An intermediate gear in a small four-stage drive; it idles on the output shaft, which turns the same way but more slowly. Heights are along that shaft.

The shaft is 5.75 mm thick at -1.3 and 5.88 at 5.15. A fixed boss ends at -1.45 and the shaft's shoulder begins at 5.3. Both neighbours turn on one axis 11.25 mm away, and all teeth are module 0.5, 20°. The driver is a pinion of 10 teeth, shift 0.5, at heights -3.1 to 1.6, and the step is 1:3.5. The driven wheel has 27 teeth, shift -0.25, at 3.4 to 4.8, and the step is 1:1.5. Crown teeth pass below, with their tips at -1.95. With the motor stalled the gear carries 23 N mm; it runs at 1,125 rpm, greased. 60,000 are needed each year.

The steps call for a wheel of 35 teeth and a pinion of 18, in one piece. The sums of teeth are 45 at both meshes, which gives 11.25 mm at module 0.5, provided that the shifts cancel. So the wheel takes -0.5 and the pinion +0.25.

The wheel fills heights -1.3 to 1.0: it clears the crown teeth by 0.65 mm and stays within its driver's length. The pinion goes on to 5.15. The gear thus has 0.15 mm of end play at each side. Stall puts 23/4.5 = 5.1 N on the pinion's teeth.

Moulded acetal runs on the greased shaft without a bush. The bore follows the shaft's taper with 0.15 mm of play, and its core pin draws out of the wide end. That leaves about 0.9 mm under the pinion's teeth. Three gates on the wheel's back lie sunk in dimples, away from the teeth.

The model, in CadQuery:

```python
"""Second gear. Runs free on the output shaft."""

from math import acos, cos, degrees, pi, radians, sin, tan
import cadquery as cq

DRAFT = 0.6  # mouldings, degrees
LEAN = tan(radians(DRAFT))
LEAD_IN = 0.3
CASE_OUT = 10
CASE_IN = 8.8
SHAFT_PLAY = 0.15  # the output shaft in the housing, and the second gear on it
MODULE = 0.5
PRESSURE = radians(20)
BACKLASH = 0.06  # comes off the wheels
ROOT_FLARE = 0.1  # a tooth's foot is this much wider on each side, under its mate's tip
# teeth, shift, tip_r, root_r, thinned
SECOND_WHEEL = (35, -0.5, 9.2, 7.9, BACKLASH)
MID_PINION = (18, 0.25, 5.2, 3.9, 0)
SECOND_Z = (-1.3, 1)
OUTPUT_Z = (5.4, 8.3)
SECOND_TOP = 5.15
GATES = 3  # pin gates in a ring on each gear's back
SECOND_GATE_R = 5.4
DIMPLE_D, DIMPLE_H = 1.6, 0.2  # the gates' scars lie sunk in these
SHAFT_D = 5.4
SHAFT_OUT = 9
SHAFT_ENDS = (-CASE_IN - SHAFT_OUT, CASE_OUT + SHAFT_OUT)


def polar(r, angle):
    return r * cos(radians(angle)), r * sin(radians(angle))


def shaft_d(z):
    """The output shaft's diameter at z; with its draft it grows from each end towards the gear."""
    return SHAFT_D + 2 * LEAN * (SHAFT_ENDS[1] - z if z > OUTPUT_Z[0] else z - SHAFT_ENDS[0])


def shaft_bore(mouth, end):
    """A running bore that follows the output shaft's taper, with a lead-in at its mouth, on top."""
    throat = mouth - LEAD_IN
    r = (shaft_d(throat) + SHAFT_PLAY) / 2
    r_end = (shaft_d(end) + SHAFT_PLAY) / 2
    return (
        cq.Workplane("XZ")
        .polyline([(0, mouth), (r + LEAD_IN, mouth), (r, throat), (r_end, end), (0, end)])
        .close()
        .revolve(360, (0, 0, 0), (0, 1, 0))
    )


def base_r(teeth):
    return MODULE * teeth / 2 * cos(PRESSURE)


def half_tooth(teeth, shift, thinned, r):
    """Half the angle, in radians, that a tooth takes at radius r: an involute, radial under the base circle."""
    thickness = MODULE * (pi / 2 + 2 * shift * tan(PRESSURE)) - thinned
    angle = acos(min(base_r(teeth) / r, 1))
    return thickness / (MODULE * teeth) + tan(PRESSURE) - PRESSURE - tan(angle) + angle


def spur(gear, z0, z1):
    """An involute spur gear from z0 to z1, with a tooth on +x."""
    teeth, shift, tip_r, root_r, thinned = gear
    foot = root_r + ROOT_FLARE
    start = max(foot, base_r(teeth))
    radii = [root_r, *[foot] * (foot < start), *[start + (tip_r - start) * (k / 4) ** 2 for k in range(5)]]
    halves = [degrees(half_tooth(teeth, shift, thinned, r) + ROOT_FLARE / r * (r == root_r)) for r in radii]
    step = 360 / teeth
    outline = cq.Workplane("XY", origin=(0, 0, z0)).moveTo(*polar(root_r, -halves[0]))
    for k in range(teeth):
        rising, falling = ([polar(r, step * k + s * half) for r, half in zip(radii, halves)] for s in (-1, 1))
        if k > 0:
            outline = outline.lineTo(*rising[0])
        for point in rising[1:-4]:
            outline = outline.lineTo(*point)
        outline = (
            outline.threePointArc(rising[-4], rising[-3])
            .threePointArc(rising[-2], rising[-1])
            .lineTo(*falling[-1])
            .threePointArc(falling[-2], falling[-3])
            .threePointArc(falling[-4], falling[-5])
        )
        for point in reversed(falling[:-5]):
            outline = outline.lineTo(*point)
    return outline.close().extrude(z1 - z0)


def pinion_teeth(gear, z0, z1):
    """A compound gear's pinion, chamfered at z1, the end that slides into mesh."""
    r = gear[2] - LEAD_IN
    cone = cq.Solid.makeCone(r + z1 - z0, r, z1 - z0, pnt=cq.Vector(0, 0, z0))
    return spur(gear, z0, z1).intersect(cq.Workplane(obj=cone))


def gate_places(r):
    return [polar(r, 360 * k / GATES) for k in range(GATES)]


def dimples(r, back):
    hollow = cq.Solid.makeCone(DIMPLE_D / 2, DIMPLE_D / 2 - DIMPLE_H, DIMPLE_H)
    return (
        cq.Workplane("XY", origin=(0, 0, back))
        .pushPoints(gate_places(r))
        .eachpoint(lambda loc: hollow.moved(loc), True)
    )


result = (
    spur(SECOND_WHEEL, *SECOND_Z)
    .union(pinion_teeth(MID_PINION, SECOND_Z[1], SECOND_TOP))
    .cut(shaft_bore(SECOND_TOP, SECOND_Z[0]))
    .cut(dimples(SECOND_GATE_R, SECOND_Z[0]))
)
```
